Inside a robot's wrist, a hub carries two bearings on one axis, and one part must keep both.

Take the front face of the larger bearing as zero and count inward. That bearing is 80 × 96 × 8 and sits on the hub; only its inner ring, 80 to 85.3 mm across at the face, may be held. The hub's own face lies at 0.5 mm and has nine M3 threads on a 73 mm circle, every 30° but for 0°, 120° and 240°. The smaller bearing sits in the hub's 65.98 mm bore. Its outer ring, 66 mm outside, starts at 2.5 mm, and a shim of 0.2 to 0.8 mm goes in front of it.

A geared shaft turns in the middle, 53.1 mm over its snap ring. Another turning part faces the hub at -6.5 mm. The tilting moment is 70 N m. All runs in grease. Make 300 a year.

Both bearings must be held from the same side, with 6.5 mm of room in front. I use one stepped ring, turned from C45 tube. Steel is needed because the flange is thin and its screws sit close to its edge.

The flange is 4.5 mm thick, which leaves 2 mm to the turning part. It is 85 mm across, so it covers the larger bearing's inner ring but not the outer one. It rests on that ring and stays 0.5 mm clear of the hub, so the screws' force goes into the bearing.

A rim 2 mm high reaches into the hub's bore and keeps the smaller bearing through the shim. At 65.93 mm across it also centres the ring, with 0.05 mm of play. The 60 mm bore clears the snap ring.

Nine countersunk M3 screws stay flush. The most loaded one feels 2 × 70,000/(9 × 36.5) = 430 N, which an M3 carries easily. The ring is blackened and lives in grease.

The model, in OpenSCAD:

```openscad
// Clamp ring. z runs into the hub; the larger bearing's front face, the brief's zero, lies at z = 17.

$fn = 192;
eps = 0.01;

SCREW = 3;
SCREW_CLEAR = 3.4;
TIGHT = 0.01;  // a side, under a bearing's ring or a bush
SHIM = 0.5;  // nominal; one that sets a mesh is chosen from 0.3 to 0.7, one that fills a gap from 0.2 to 0.8

ROLLER_6 = [50, 66, 8];
SEAT = 17;
HUB_SHOULDER = 42.5;
IDLER_AT = SEAT + 2.5;  // where the smaller bearing starts
CROWN_CIRCLE = 36.5;
CLAMP_FACE = 12.5;
RING_PILOT = ROLLER_6[1] / 2 - TIGHT - 0.025;
RING_BORE = 30;
RING_END = IDLER_AT - SHIM;
CHAMFER = 0.3;

// Half the ring's section, with a chamfer on each outside corner.
module plain_ring(c = CHAMFER) {
    rotate_extrude()
        polygon([
            [RING_BORE + c, CLAMP_FACE],
            [HUB_SHOULDER - c, CLAMP_FACE],
            [HUB_SHOULDER, CLAMP_FACE + c],
            [HUB_SHOULDER, SEAT - c],
            [HUB_SHOULDER - c, SEAT],
            [RING_PILOT, SEAT],
            [RING_PILOT, RING_END - c],
            [RING_PILOT - c, RING_END],
            [RING_BORE + c, RING_END],
            [RING_BORE, RING_END - c],
            [RING_BORE, CLAMP_FACE + c]
        ]);
}

// A countersunk through hole for a screw of size d, from its mouth at z = 0 up.
module countersunk(d, clear, depth) {
    r = clear / 2;
    head = 1.12 * d;
    rotate_extrude()
        polygon([
            [0, -eps],
            [head, -eps],
            [head, 0],
            [r, head - r],
            [r, depth + eps],
            [0, depth + eps]
        ]);
}

difference() {
    plain_ring();
    // Every third place but one in four is a screw's; the dowels' places stay solid.
    for (a = [0 : 30 : 330])
        if (a % 120 != 0)
            rotate([0, 0, a])
                translate([CROWN_CIRCLE, 0, CLAMP_FACE])
                    countersunk(SCREW, SCREW_CLEAR, SEAT - CLAMP_FACE);
}
```
